- Insulating base for the three knife-blade poles of a 480 V, 30 A switch.
- Datum: the blades' pivot axis in the middle pole, with heights from the steel floor beneath. x runs toward the fuses; poles at y = 0 and ±48.
- Floor: 7.2 mm holes over M5 threads at (−32, 20), (10, 20) and (49, ±28.5).
- Line links: 14 mm wide, undersides at 11.6, ending at x = −38. Holes: 5.5 mm at x = −68, 3.1 mm at −56.
- Blade supports: 18 mm wide, same level, x = −9 to 59. Holes: 5.5 mm at x = 26 and 52, 3.1 mm at (15, 4.5).
- Jaws: always live, x = −52 to −38, tips at 36. A 12 mm finger from the pivot's side must not reach them.
- Arc chutes over the jaws, screwed down at x = −68: 18 mm wide outside their cheeks, which stand at the links' level from x = −69 to −37 and, above 39.6, reach on to x = −30. The lowest steel plate begins at x = −42, 40 mm up, and rises away from the pivot.
- Rivet heads, 7 mm wide: 2.4 mm deep under each link at x = −45; others stand 0.5 mm above the datum at (−57.5, ±18).
- Blades: 12 × 2.28 mm, pivot at 29.6, swinging up 40°.
- Fuses: undersides at 20.2 from x = 43.5.
- Side arms swing beyond y = ±66.
- A welded contact lifts one support with up to 395 N at x = 0.
- 3,000 a year.

The base must hold each pole's copper in line, insulate it and keep fingers off jaws that stay live. Compression moulded BMC gives all of that in one piece with 1° of draft.

Each pole lies in its own trough. A seat 18.2 mm wide guides the 18 mm support, and 3 mm pips locate links and supports. The trough walls stop at 19.1 mm, under the fuses.

In front of each jaw stands a wall 38.6 mm high, 2.4 mm above the tips. Its slot is 6 mm wide at the top: the 2.28 mm blade passes, a 12 mm finger does not. Over the wall, the arc chute's lowest plate stops the finger: it leaves a gap of about 6 mm. Under the slot the wall keeps a 5 mm sill, which adds 10 mm to the surface path across the open switch. The groove between wall and support, 5.6 mm deep, adds only about 1 mm, because the path runs past its ends along the trough's sides. From link to support the path is about 40 mm.

Tapered seats take M5 brass inserts and leave 3 mm of BMC under them. With a welded contact, the support pries on its nearer insert with 395 × 52 / 26 = 790 N. That needs a pull-out test.

CAD program (build123d, mm):

```python
"""Switch base. The blades' pivot axis is at x = PIVOT_X, and z = 0 is the underside; DECK, LEDGE, RIB_TOP and GUARD_TOP count from BASE_Z below it."""

from build123d import *

G16 = 1.52
G14 = 1.9
DRAFT = 1
M5_CLEAR = 5.5
FIX_Y = 28.5
SWITCH_FIXINGS = [(154, 20), (196, 20), (235, -FIX_Y), (235, FIX_Y)]
PITCH = 48
POLES = (-PITCH, 0, PITCH)
DECK, FLOOR = 15, 6  # the face that the live parts lie on; the insulators' floor
STRAP_W = 18
PIVOT_X = 186
JAW_X = PIVOT_X - 45
CHUTE_X, SUPPORT_X = PIVOT_X - 68, PIVOT_X + 26  # their screws
PIP_D, LINK_PIP, SUPPORT_PIP = 3, (JAW_X - 11, 0), (PIVOT_X + 15, 4.5)  # they set jaw and blade in line
NOTCH = 5.5
GUARD_X, GUARD_T, GUARD_TOP = JAW_X + 8.5, 3.5, 42  # the slotted wall before each jaw
LINE_CLIP = 238  # the supports' far screws
INSERT_SEAT = (3.45, 3.53, 8.5)
TROUGH, RIB, RIB_TOP, LEDGE = 21, 3, 22.5, 16.5
BASE_Z = G16 + G14
SWITCH_INSERTS = (CHUTE_X, SUPPORT_X, LINE_CLIP)
HANGING = (Align.CENTER, Align.CENTER, Align.MAX)


def troughs(start, end, floor_start, foot, deck, inserts, fixings, closed_end):
    """A base with a walled trough for each pole, and in it a close seat that keeps the parts in line; foot is the height that it stands at."""
    outer = TROUGH + 2 * RIB
    with BuildPart() as base:
        with BuildSketch(), Locations(((start + end) / 2, 0)), GridLocations(0, PITCH, 1, 3):
            RectangleRounded(end - start, outer, 2)
        extrude(amount=RIB_TOP - foot, taper=DRAFT)
        with BuildSketch(), Locations(((floor_start + end - RIB) / 2, 0)):
            Rectangle(end - RIB - floor_start, 2 * PITCH)
        extrude(amount=FLOOR, taper=DRAFT)
        reach = end - RIB if closed_end else end + RIB
        for top, bottom, width, inset in ((RIB_TOP, LEDGE, TROUGH, 0), (LEDGE, deck, STRAP_W + 0.25, 1)):
            with BuildSketch(Plane.XY.offset(top - foot)), Locations(((start - RIB + reach) / 2, 0)), GridLocations(0, PITCH, 1, 3):
                Rectangle(reach - start + RIB - inset, width)
            extrude(amount=bottom - top, taper=DRAFT, mode=Mode.SUBTRACT)
        with Locations([(x, y, deck - foot) for x in inserts for y in POLES]):
            Cone(*INSERT_SEAT, align=HANGING, mode=Mode.SUBTRACT)
        with Locations(fixings):
            Hole(M5_CLEAR / 2)
    return base.part


deck = Plane.XY.offset(DECK - BASE_Z)
with BuildPart() as base:
    add(troughs(CHUTE_X - 7, LINE_CLIP + 11, CHUTE_X + 18, BASE_Z, DECK, SWITCH_INSERTS, SWITCH_FIXINGS, True))
    # A wall shuts the front of each arc chute to fingers, but for the blade's slot
    with BuildSketch(deck), Locations((GUARD_X + GUARD_T / 2, 0)), GridLocations(0, PITCH, 1, 3):
        Rectangle(GUARD_T, TROUGH + RIB)
    extrude(amount=GUARD_TOP - DECK, taper=DRAFT)
    with BuildSketch(Plane.XY.offset(GUARD_TOP - BASE_Z)), Locations((GUARD_X + GUARD_T / 2, 0)), GridLocations(0, PITCH, 1, 3):
        Rectangle(2 * GUARD_T, NOTCH + 0.5)
    extrude(amount=DECK + 5 - GUARD_TOP, taper=DRAFT, mode=Mode.SUBTRACT)
    with BuildSketch(deck), Locations(LINK_PIP, SUPPORT_PIP), GridLocations(0, PITCH, 1, 3):
        Circle(PIP_D / 2)
    extrude(amount=LEDGE - DECK, taper=DRAFT)
    # Room for the jaw's rivet, and a creepage groove between jaw and pivot
    with BuildSketch(deck):
        with Locations((JAW_X, 0)), GridLocations(0, PITCH, 1, 3):
            Circle(4)
        with Locations((PIVOT_X - 18, 0)), GridLocations(0, PITCH, 1, 3):
            RectangleRounded(14, STRAP_W - 1, 2)
    extrude(amount=BASE_Z + FLOOR - DECK, taper=DRAFT, mode=Mode.SUBTRACT)

result = base.part
```
